Where a heating wire ends on its ceramic core, something must grip the core, hold the wire and offer a terminal. That is this piece, and we use 16,800 a year.

Sizes are from the core's axis. The core has a neck 30 mm across and 15 mm wide between higher shoulders; firing can change its girth by 3%. The wire, up to 1.3 mm thick, ends in an eye round a crosswise M5 screw at height 21.3 mm. The eye is clamped by its own washer and thin nut, together 3.5 mm, and must stay tight whatever the neck's size. The same screw closes the piece round the neck. An upright M5 terminal screw, welded in, stands 13 mm to one side; flat connecting straps, 14 mm wide, lie at height 40 mm. Current is 5 A, continuous. Allow 300 C.

One strip does all three jobs: it wraps the neck, rises in two ears and ends in a level tab. Stainless 304 keeps its spring and stays clean at 300 C, where copper would scale. The strip is 14 x 0.8 mm, to fit the 15 mm neck. At a screw hole 6.8 mm2 remain, so 5 A is only 0.7 A/mm2.

The ears stand 8 mm apart. Wire, washer and thin nut take 4.8 mm against the tall ear, which leaves 3.2 mm for the ears to close. The neck's girth strays by 3% of 94 mm, or 2.8 mm, so the band can always be drawn tight while the eye has its own solid clamp. The short ear ends at 28 mm. The tall one bends over at 40 mm into the tab, with the terminal hole 13 mm out.

At 16,800 a year a compound die pays: it blanks and pierces the strip, which is then formed round a mandrel. All small bends share a 1 mm inside radius.

CAD program (FreeCAD, mm):

```python
"""Terminal band."""

import math

import FreeCAD as App
import Part
from FreeCAD import Vector

M5_HOLE = 5.5
NECK_D = 30
STRIP_W, STRIP_T, BAND_BEND_R = 14, 0.8, 1
EAR_H, TAB_H, TAB_L, TERMINAL_X = 28, 40, 20, 13
EAR_GAP = 8
CLAMP_H = 21.3


def band_path():
    """From the short ear's tip to the tab's: straight length, then bend angle and inside radius."""
    reach = STRIP_T + BAND_BEND_R
    lean = math.degrees(math.asin((EAR_GAP / 2 + reach) / (NECK_D / 2 + reach)))
    root = (NECK_D / 2 + reach) * math.cos(math.radians(lean))
    return [(EAR_H - root, lean - 90, BAND_BEND_R), (0, 360 - 2 * lean, NECK_D / 2), (0, lean - 90, BAND_BEND_R),
            (TAB_H - reach - root, -90, BAND_BEND_R), (TAB_L - EAR_GAP / 2 - reach, 0, 0)]


def strip_side(depth):
    """Edges along the band, at a depth into the strip from its neck side."""
    edges = []
    at, way = Vector(-EAR_GAP / 2 - depth, EAR_H, 0), Vector(0, -1, 0)
    for straight, angle, radius in band_path():
        if straight:
            end = at + way * straight
            edges.append(Part.LineSegment(at, end).toShape())
            at = end
        if angle:
            left = Vector(-way.y, way.x, 0)
            if angle > 0:
                centre = at + left * (radius + depth)
            else:
                centre = at - left * (radius + STRIP_T - depth)
            half = App.Rotation(Vector(0, 0, 1), angle / 2)
            middle = centre + half.multVec(at - centre)
            end = centre + half.multVec(middle - centre)
            edges.append(Part.Arc(at, middle, end).toShape())
            at, way = end, half.multVec(half.multVec(way))
    return edges


ear_tip = Part.makeLine(Vector(-EAR_GAP / 2 - STRIP_T, EAR_H, 0), Vector(-EAR_GAP / 2, EAR_H, 0))
tab_tip = Part.makeLine(Vector(TAB_L, TAB_H, 0), Vector(TAB_L, TAB_H - STRIP_T, 0))
outline = Part.Wire(strip_side(0) + [tab_tip] + strip_side(STRIP_T)[::-1] + [ear_tip])
outline.translate(Vector(0, 0, -STRIP_W / 2))
band = Part.Face(outline).extrude(Vector(0, 0, STRIP_W))

hole_l = EAR_GAP + 4 * STRIP_T
clamp_hole = Part.makeCylinder(M5_HOLE / 2, hole_l, Vector(-hole_l / 2, CLAMP_H, 0), Vector(1, 0, 0))
terminal_hole = Part.makeCylinder(M5_HOLE / 2, hole_l, Vector(TERMINAL_X, TAB_H - hole_l / 2, 0), Vector(0, 1, 0))

result = band.cut(clamp_hole).cut(terminal_hole)
Part.show(result)
```
